- A paver clamp has a bar that presses the edge stones down. A ram lifts it by a crosshead, and two of these parts tie the crosshead to the bar.
- Datum: the bar's flat top, where the part is welded, 66 mm either side of the ram.
- The crosshead's underside lies 264 mm up. It must come off for assembly with ordinary tools.
- A coil spring with a 53 mm bore stands round the part.
- The part slides through a 27.4 mm hole in a fixed deck and should not rub there. The bar's own guides let it shift 1.5 mm either way along its length and 0.8 mm across.
- The ram normally lifts 2.9 kN. If the bar jams, it pulls 8.8 kN, shared by the two.
- Wet, gritty surroundings. 400 a year.

Jammed, each pillar is pulled with 4.4 kN. One M8 screw in its end carries that at about 120 MPa over a stress area of 36.6 mm², so the crosshead can be unscrewed when the spring has to come out.

The body is 22 mm bright bar in S355, sawn to 264 mm. Tension alone would allow much less, at only 13 MPa. The thickness gives the crosshead a broad shoulder to clamp on and leaves 7 mm of wall round the thread. Bright bar is smooth and true enough to pass the deck's hole without turning.

That hole also limits the thickness. The bar can shift 1.5 mm along and 0.8 mm across, together 1.7 mm. Centred, a 25 mm body would have only 1.2 mm clear all round, 0.5 mm too little, and could rub. At 22 mm it has 2.7 mm, so 1 mm is left when the bar has shifted as far as it can.

The thread is 20 mm deep in a 25 mm drilling, made in a jig before welding. The other end is left plain for the fillet weld.

CAD program (FreeCAD, mm):

```python
"""Pillar."""

import FreeCAD as App
import Part
from FreeCAD import Vector

THICK = 8
RAM_L = 118
RAM_STROKE = 80
DECK_T = THICK
LOWER_DECK_Z = 157
BAR_Z = 95
BAR_W = 40
PILLAR_D = 22  # 2.7 clear all round in the deck's 27.4 hole, as the bar can shift 1.7
PILLAR_THREAD = (20, 25)
RAM_TIP_Z = LOWER_DECK_Z + DECK_T + RAM_L + 3 + RAM_STROKE
DEPTH_SCREW_OUT = 13
CROSSHEAD_Z = RAM_TIP_Z + DEPTH_SCREW_OUT
PILLAR_L = CROSSHEAD_Z - BAR_Z - BAR_W / 2

top = Vector(0, 0, PILLAR_L)
down = Vector(0, 0, -1)

pillar = Part.makeCylinder(PILLAR_D / 2, PILLAR_L)
pillar = pillar.cut(Part.makeCylinder(8 / 2, PILLAR_THREAD[0], top, down))  # M8
pillar = pillar.cut(Part.makeCylinder(6.8 / 2, PILLAR_THREAD[1], top, down))

result = pillar
Part.show(result)
```
